The overhanging nose of a road-marking robot needs a closing panel underneath that also ties the deck's side skirts to the body wall below; 300 a year, outdoors, in spray. Datum: middle of the nose's front edge, level with the skirts' lower edge, y rearward. The skirts' inner faces pass through (±84, 3), spreading 22.5 degrees each side, with M4 screws 10 up at y = 33 and 158; the deck's underside is 20 up, and two handle screw heads fill x = ±72, y = 3 to 9, from 5 to 15 up. M4 screws rise through the wall's flanges, whose tops are at datum level, at (±30, 57), (±97, 103) and (±128, 147), a 19 mm switch body passes at (95, 141), a 10 mm one at (47, 103) and a 14 mm hose at (66, 32), while a lift of 280 N acts at y = -44.

The panel must pass the lift from skirts to wall. If only the foremost and rearmost screws below count, the front pair takes 280 × 191 / 90 = 594 N, about 300 N a screw. That suits M4 clinch nuts. The nuts sit on top, so the screws pull their collars against the sheet and not out of it.

Bending sets the thickness of the 5052-H32 sheet. Between the skirts it is bent by 297 N × 76 mm at each front screw, less 157 N × 16 mm at each rear one, or 20 N m. In 2 mm sheet that would be 186 MPa even if all 162 mm of the plate share it, where the sheet may yield at 160. The panel is therefore of 3 mm sheet, which brings this to 83 MPa.

It is laser-cut and bent, with a 17 mm flange along each skirt, 3 short of the deck. The flange holes are drilled in a jig after bending, so bending error does not shift them. There is no front flange: the plate ends at y = 9 and lies 2 below the handle's screw heads.

The switch bodies get holes of 24 and 16, which leaves 2.5 and 3 all round. The hose gets 28 for a grommet that suits 3 mm sheet. Anodising protects the sheet.

The part in FreeCAD (millimetres):

```python
"""Nose pan. Origin on the road under the robot's axle, x to its left; the brief's datum lies at (0, -616, 307)."""

from math import radians, sqrt, tan
import FreeCAD as App
import Part
from FreeCAD import Vector

UP = Vector(0, 0, 1)
DOWN = Vector(0, 0, -1)
CLINCH_HOLE = {3: 4.2, 4: 5.4, 5: 6.4, 6: 8.7}
HOSE_GROMMET_HOLE = 28
THIN, SHEET, PLATE = 1.5, 3, 3  # body wall, this pan and deck; a pan of 2 would yield under the lift
RELIEF = 1
DECK_Z, DECK_HALF, NOSE_HALF, SKIRT = 330, 192, 86, 23
KINK_Y, NOSE_Y = -360, -616
SKIRT_SCREW_Z = DECK_Z - 13
PAN_Z, PAN_FLANGE, PAN_FRONT_Y, PAN_REAR_Y = DECK_Z - SKIRT, 17, -607, -445
STOP_AT, START_AT = (95, -475), (47, -513)
STOP_ROOM = 24
START_ROOM = 16
COWL_HALF = DECK_HALF - PLATE
COWL_KINK_Y = -358
PROW_Y = -548
FLANK_ANGLE = 34
PROW_HALF = COWL_HALF - (COWL_KINK_Y - PROW_Y) * tan(radians(FLANK_ANGLE))
TIE_SCREW_RUN = (126, 180)
TIE_SCREW_OUT = 11
PROW_TIE_SCREW_X = 30
PAN_HOSE_AT = (66, -584)


def mirrored(half):
    """A whole outline, anticlockwise, from its left half listed front to rear."""
    return [*half, *((-x, y) for x, y in reversed(half))]


def flank(front, rear):
    """The outside of an upright slanted wall on the left: its rear end on the road, the way forward along it and the way out."""
    along = Vector(front[0] - rear[0], front[1] - rear[1], 0).normalize()
    return Vector(rear[0], rear[1], 0), along, Vector(-along.y, along.x, 0)


def on_flank(wall, run, z, depth=0):
    origin, along, out = wall
    return origin + along * run - out * depth + Vector(0, 0, z)


DECK_FLANK = flank((NOSE_HALF, NOSE_Y), (DECK_HALF, KINK_Y))
COWL_FLANK = flank((PROW_HALF, PROW_Y), (COWL_HALF, COWL_KINK_Y))
PAN_SCREWS = [on_flank(DECK_FLANK, run, SKIRT_SCREW_Z) for run in (107, 243)]
TIE_SCREWS = [*(on_flank(COWL_FLANK, run, PAN_Z - THIN, -TIE_SCREW_OUT) for run in TIE_SCREW_RUN),
              Vector(PROW_TIE_SCREW_X, PROW_Y - TIE_SCREW_OUT, PAN_Z - THIN)]
PAN_GROMMET = Vector(*PAN_HOSE_AT, PAN_Z + SHEET)
STOP_BUTTON, START_BUTTON = (Vector(*at, DECK_Z) for at in (STOP_AT, START_AT))


def holes(seats, out, d, depth=8):
    """Holes under those seats; out points out of the work."""
    return [Part.makeCylinder(d / 2, depth, seat, out * -1) for seat in seats]


def flange(a, b, high, t):
    """A square flange on the edge a to b of a plate, up from its outer face."""
    along = (b - a).normalize()
    out, long = Vector(along.y, -along.x, 0), (b - a).Length - 2 * RELIEF
    start = a + along * RELIEF

    def at(x, z):
        return start + out * x + UP * z

    # both bends turn about (0, 2 * t)
    k = sqrt(0.5)
    section = Part.Wire([
        Part.makeLine(at(-1, 0), at(0, 0)),
        Part.Arc(at(0, 0), at(2 * t * k, 2 * t * (1 - k)), at(2 * t, 2 * t)).toShape(),
        Part.makeLine(at(2 * t, 2 * t), at(2 * t, high)),
        Part.makeLine(at(2 * t, high), at(t, high)),
        Part.makeLine(at(t, high), at(t, 2 * t)),
        Part.Arc(at(t, 2 * t), at(t * k, t * (2 - k)), at(0, t)).toShape(),
        Part.makeLine(at(0, t), at(-1, t)),
        Part.makeLine(at(-1, t), at(-1, 0)),
    ])
    return Part.Face(section).extrude(along * long)


def other_side(shape):
    return shape.mirror(Vector(0, 0, 0), Vector(1, 0, 0))


# the pan's edge runs parallel to the deck's flank, inside its plate and the flange's bend
inner = on_flank(DECK_FLANK, 0, PAN_Z, PLATE + 2 * SHEET)
slope = (DECK_HALF - NOSE_HALF) / (KINK_Y - NOSE_Y)
edge = [Vector(x, y, PAN_Z) for x, y in mirrored([(inner.x + (y - inner.y) * slope, y) for y in (PAN_FRONT_Y, PAN_REAR_Y)])]

pan = Part.Face(Part.makePolygon(edge + edge[:1])).extrude(UP * SHEET)
left_flange = flange(edge[0], edge[1], PAN_FLANGE, SHEET)
pan = pan.multiFuse([left_flange, other_side(left_flange)]).removeSplitter()

screw_holes = holes(PAN_SCREWS, DECK_FLANK[2], CLINCH_HOLE[4]) + holes(TIE_SCREWS, DOWN, CLINCH_HOLE[4])
pan = pan.cut(screw_holes + [other_side(hole) for hole in screw_holes])
pan = pan.cut(holes([STOP_BUTTON], UP, STOP_ROOM, SKIRT + 1)
              + holes([START_BUTTON], UP, START_ROOM, SKIRT + 1)
              + holes([PAN_GROMMET], UP, HOSE_GROMMET_HOLE))

result = pan.removeSplitter()
Part.show(result)
```
